Two 150 mm steel tubes meet in a welded mitre to form a 90° vacuum elbow, and this part stiffens its inner corner against a valve that bends the corner with 138 N·m. Taking that corner as datum, the short leg runs 48 mm down to the back of a flange, on which the nearest M8 nuts stand 9.4 mm high with their bolt ends, centred 14.2 mm to either side of the elbow's middle plane; a ring spanner needs 10 mm from each nut's centre. The long leg is free for 249 mm, the mitre's weld bead passes through the corner, sawing and welding scatter by about 1 mm, and 50 elbows a year are baked at 250 °C.

A flat plate in the elbow's middle plane ties the two legs directly and passes between the nuts. At 3 mm thick it leaves 12.7 mm to each nut's centre, enough for the spanner. It is 304L, laser-cut and tumbled, with no bends.

Down the short leg it reaches 46.5 mm, which keeps 1.5 mm off the flange's back for the scatter of sawing and welding. Along the long leg it runs 58 mm. The outer edge slopes at 45° and leaves the lower end 11.5 mm broad.

The inner corner is cut off by 8 mm on each side, so the plate clears the mitre's bead and both legs can be welded along straight edges. The ends of the plate are where the load enters the thin tubes, so the stress there is to be tested.

The part in OpenSCAD (millimetres):

```openscad
// Gusset. The origin is the elbow's inner corner; x runs along the long leg and y down the short one.

$fn = 96;

tube_d = 150;
tube_r = tube_d / 2;
flange_t = 22;
short_leg = 145;
plate_t = 3;
gusset_l = 58;
gusset_gap = 1.5;  // over the flange's back, for the scatter of sawing and welding
gusset_h = short_leg - tube_r - flange_t - gusset_gap;
gusset_snipe = 8;  // clears the mitre

module gusset() {
    linear_extrude(height = plate_t)
        polygon([
            [gusset_snipe, 0],
            [gusset_l, 0],
            [gusset_l - gusset_h, gusset_h],
            [0, gusset_h],
            [0, gusset_snipe]
        ]);
}

gusset();
```
